This housing holds the reduction gear of a robot vacuum's side brush and carries the brush's shaft.

Datum: the output shaft's axis, at the top of the chassis's screw bosses; z up.

- Gear shafts at (14, 0) and (26.3, −8.6), on steel pins 2 × 14; motor axis at (31.4, 5.5).
- Gears: output wheel 22.7 across, two idler wheels 24.7 across, each 3 thick. They lie in three rows that start at z 1.7, 5.1 and 8.5. The idler at (26.3, −8.6) has its lower end at z 5.0.
- Output shaft, nylon: 6.05 across at z 1.7, tapering 1.2° a side downward. The brush's hub begins at z −10.2.
- The shaft leaves through a 9.6 hole in the chassis, between z −8.5 and −6.5.
- Chassis bosses for 2.9 screws at (12.5, 18.5), (41, −22) and (−8, 16.5).
- A lid closes the top and carries the motor.
- Output: 150 rpm, 0.04 N m, 0.2 at peak; hair and grit below.
- 200,000 a year.

A nylon shaft turning slowly under a light load can run directly in acetal, so I mould the whole case in it and save a bush. The bearing is a sleeve that reaches 10 mm below the tray. With the tray's floor it guides the shaft over 11.5 mm. Its bore has the shaft's own taper with 0.2 mm of clearance on the diameter, which also lets the core out.

The sleeve passes through the chassis hole and ends 0.15 mm above the brush, which leaves hair little way in.

The tray has walls of about 1.5 mm, is 13.7 mm high and follows the gears like a taut band. The pins are pressed 0.02 mm tight into blind bores, 2.7 mm long at the nearer idler and 6.1 mm at the further one; bosses below the floor add 1.2 mm to each. A raised post at the further idler carries its lower end at the right row.

Three ears, 2 mm thick, take the screws. The far one is joined to the tray by a broad web, since it stands well clear of the wall. The ear at (−8, 16.5) has a web too, 7 mm wide and 2 mm thick, from the ear's middle straight toward the output shaft and into the tray's wall. Without it the ear would overlap the tray by only 0.16 mm and hang on a neck 2.1 mm wide and 2 mm thick, which a knock on the brush can crack.

CAD program (CadQuery, mm):

```python
"""Side brush gearcase. The side brush's gear tray"""

import math
import cadquery as cq

WALL = 2
THIN = 1.5
DRAFT, CONE = 0.6, 1.2  # on walls, and on bosses and cores
PIN_GRIP = 0.02
BIG, SMALL = 2.9, 2.2  # thread-forming screws
CLEAR = {BIG: 3.2, SMALL: 2.5}
GEAR_PIN_D = 2
SWEEP_STAGES, SWEEP_TURNS = ((0.5, 12, 48), (0.5, 12, 48), (0.5, 12, 44)), (70, -35, 0)  # each shaft's bearing from the next
SWEEP_BOX_Z = 24.5
SWEEP_BOX_H = 13.7
SWEEP_FACE = 3
SWEEP_SHAFT_D = 6
SWEEP_EARS = ((12.5, 18.5), (41, -22), (-8, 16.5))


def polar(r, angle, centre=(0, 0)):
    return centre[0] + r * math.cos(math.radians(angle)), centre[1] + r * math.sin(math.radians(angle))


def taut_band(circles, by=0, z=0):
    """The outline that a taut band takes, anticlockwise round the circles (x, y, r)."""
    normals = [math.degrees(math.atan2(b[1] - a[1], b[0] - a[0]) - math.acos((a[2] - b[2]) / math.dist(a[:2], b[:2]))) for a, b in zip(circles, [*circles[1:], circles[0]])]
    x, y, r = circles[0]
    outline = cq.Workplane("XY", origin=(0, 0, z)).moveTo(*polar(r + by, normals[-1], (x, y)))
    for k, (x, y, r) in enumerate(circles):
        following = circles[(k + 1) % len(circles)]
        middle = normals[k - 1] + (normals[k] - normals[k - 1]) % 360 / 2
        outline = outline.threePointArc(polar(r + by, middle, (x, y)), polar(r + by, normals[k], (x, y)))
        outline = outline.lineTo(*polar(following[2] + by, normals[k], following))
    return outline.close()


def Post(d, z0, z1, draft=CONE, places=((0, 0),)):
    """A drafted boss, pin or bore, d across at level z0."""
    return cq.Workplane("XY", origin=(0, 0, z0)).pushPoints(places).circle(d / 2).extrude(z1 - z0, taper=draft)


def Bore(d, z0, z1, places):
    """A plain cored hole."""
    return Post(d, z0, z1, 0, places)


SWEEP_SHAFTS = [(0, 0)]  # motor, two idlers, output
for (module, small, large), bearing in zip(SWEEP_STAGES[::-1], SWEEP_TURNS[::-1]):
    SWEEP_SHAFTS = [polar(module * (small + large) / 2, bearing, SWEEP_SHAFTS[0]), *SWEEP_SHAFTS]
SWEEP_OUTLINE = ((0, 0, 14), (*SWEEP_SHAFTS[1], 14.7), (*SWEEP_SHAFTS[0], 11.4))
SWEEP_LEVELS = [THIN + 0.2 + k * (SWEEP_FACE + 0.4) for k in range(3)]  # the rows of gears, from the tray's underside
SWEEP_HUB_Z = (5, 14.3)

case = (
    taut_band(SWEEP_OUTLINE)
    .extrude(SWEEP_BOX_H, taper=DRAFT)
    .union(Post(9, 0, WALL, 0, SWEEP_EARS))
    .union(taut_band([(*SWEEP_EARS[1], 4), (*SWEEP_SHAFTS[1], 6)]).extrude(WALL))
    .union(taut_band([(*SWEEP_EARS[2], 3.5), (*SWEEP_SHAFTS[3], 3.5)]).extrude(WALL))  # this ear barely touches the tray by itself
    .cut(taut_band(SWEEP_OUTLINE, -THIN, SWEEP_BOX_H).extrude(THIN - SWEEP_BOX_H, taper=DRAFT))
    .cut(Bore(CLEAR[BIG], 0, WALL, SWEEP_EARS))
    .union(Post(SWEEP_SHAFT_D + 3.4, 0, SWEEP_HUB_Z[1] + 0.15 - SWEEP_BOX_Z))
    .cut(Post(SWEEP_SHAFT_D + 0.25, THIN, -12))
    .union(Post(4.4, THIN, SWEEP_LEVELS[1] - 0.2, places=SWEEP_SHAFTS[1:2]))
    .union(Post(GEAR_PIN_D + 3, 0, -2.5, places=SWEEP_SHAFTS[1:3]))
    .cut(Bore(GEAR_PIN_D - PIN_GRIP, -1.2, SWEEP_LEVELS[1], SWEEP_SHAFTS[1:3]))
)

result = case
```
